Eighty covers a year are needed for the swinging legs of an indoor service robot, four to each, to keep fingers out and take knocks from shoes. Measured from the leg's swing axis, with x along the leg, y across it and z up, two parallel bars, 26 mm high, lie between y = ±28 and ±36 and end at x = 268; from x = -23 to 75 they step out to y = ±46 and grow to 46 mm high round the axis, and at x = 115 and 200, y = ±32, each has a 3.4 mm hole right through in z. A 4 mm cable runs between the bars up to z = 30, and the flanks of the swing joint should be hidden back to about x = -25, with no screws seen from above. The legs stand in pairs, side by side: the middles of a pair's swing axes are 128 mm apart, each leg is splayed 35° from the midplane between them, and each swings from 2.5° to 47.5° below level.

The cover has to clear a wide hip and a narrow leg, and fix from below. Eighty a year don't pay for a mould, so I sinter it in PA12 with 2.5 mm walls and paint it.

The hull is 110 mm wide at the hip, which leaves 6.5 mm beside the stepped bars and 1.7 at x = 75, where the step ends. From x = 100 it is 82 wide, with at least 1.5 mm a side. The roof, at z = 42 to 46 up to the nose, clears the cable. The hull is open below and towards the hip, so it goes on from above and holds no powder, and its nose closes round the bars' ends at x = 277.

Four posts, 9.6 mm across, stand on the bars' top edges at z = 13. Tapping screws come up through the bars into 2.3 mm holes, 14 deep, so the top stays plain. Two flat cheeks run back to x = -27 and hide the joint as it swings. With both legs of a pair at their lowest, that leaves 2.3 mm between the rear edges of the facing cheeks; at x = -30 they would touch.

The part in build123d (millimetres):

```python
"""Leg cover."""

import math
from build123d import *

Y = Vector(0, 1, 0)
Z = Vector(0, 0, 1)
CUT = Mode.SUBTRACT
BOTH = (1, -1)


def frame(origin, z, x=None):
    return Location(Plane(origin, x_dir=x, z_dir=z))


WALL = 2.5  # printed covers
HIP_GAP = 28
HIP_T = 8
LEG_BAR_R = 13
LEG_COVER_SCREWS = (115, 200)
LEG_COVER = [(50, 55, 42, -33), (62, 55, 44, -28), (100, 41, 45, -5), (252, 41, 46, -5), (271, 40, 40, -1), (277, 29, 35, 1)]  # station, half width, top, bottom


def chain(corners):
    """A face from corners that are a point, or the start, middle and end of an arc."""
    edges = []
    for here, ahead in zip(corners, corners[1:] + corners[:1]):
        if len(here) == 3:
            edges.append(Edge.make_three_point_arc(*here))
        if (here[-1] - ahead[0]).length > 1e-6:
            edges.append(Edge.make_line(here[-1], ahead[0]))
    return Face(Wire(edges))


def outline(points):
    """A polygon through (x, y) or (x, y, corner radius)."""
    spots, corners = [Vector(*p[:2]) for p in points], []
    for k, (point, spot) in enumerate(zip(points, spots)):
        if len(point) < 3 or not point[2]:
            corners.append([spot])
            continue
        back, on = (spots[k - 1] - spot).normalized(), (spots[(k + 1) % len(spots)] - spot).normalized()
        half = math.acos(back.dot(on)) / 2
        leg = point[2] / math.tan(half)
        corners.append([spot + back * leg, spot + (back + on).normalized() * point[2] * (1 / math.sin(half) - 1), spot + on * leg])
    return chain(corners)


def both_sides(half):
    """Points, and their mirror images about x = 0."""
    return half + [(-p[0], *p[1:]) for p in reversed(half)]


def along_y(sketch, a, b, mode=Mode.ADD):
    extrude(Plane.XZ.offset(-a) * sketch, b - a, dir=Y, mode=mode)


def revolved(profile):
    """A solid about z from (radius, z) or (radius, z, chamfer)."""
    spots, points = [Vector(*p[:2]) for p in profile], []
    for k, (point, spot) in enumerate(zip(profile, spots)):
        points += [spot + (spots[j % len(spots)] - spot).normalized() * point[2] for j in (k - 1, k + 1)] if len(point) > 2 else [spot]
    return Solid.revolve(Plane.XZ * chain([[p] for p in points]), 360, Axis.Z)


def sink(profile, points, out, at):
    cutter = revolved([(0, profile[0][1]), *profile, (0, profile[-1][1])])
    add([at * frame(p, -out) * cutter for p in points], mode=CUT)


def holes(points, out, diameter, depth, at=Location()):
    """Plain holes into a face that looks along out."""
    sink([(diameter / 2, 0), (diameter / 2, depth)], points, out, at)


def leave_posts(posts, length=70):
    """Cut from a cover's room, so that screw posts stand in the cover."""
    add([frame(p, out) * Solid.make_cylinder(4.8, length) for p, out in posts], mode=CUT)


def hull(rows, inset):
    sections = []
    for x, half, top, bottom in rows:
        side = [(half - inset, bottom - inset), (half - inset, top - 11 - inset * 0.4, 8), (half - 12 - inset * 0.4, top - inset, 8)]
        sections.append(Plane.YZ.offset(x - inset * (x in (rows[0][0], rows[-2][0], rows[-1][0]))) * outline(both_sides(side)).outer_wire())
    return Solid.make_loft(sections, ruled=True)

start, half = LEG_COVER[0][:2]
bosses = [((x, s * (HIP_GAP + HIP_T / 2), LEG_BAR_R), Z) for x in LEG_COVER_SCREWS for s in BOTH]
with BuildPart() as room:
    add(hull(LEG_COVER, WALL))
    leave_posts(bosses)
with BuildPart() as part:
    add(hull(LEG_COVER, 0))
    add(room.part, mode=CUT)
    for s in BOTH:
        along_y(outline([(start, -33), (start, 27), (-27, 27, 18), (-27, -33, 28)]), s * (half - WALL), s * half)  # clear of the next leg's cheek
    holes([point for point, _ in bosses], -Z, 2.3, 14)

result = part.part
```
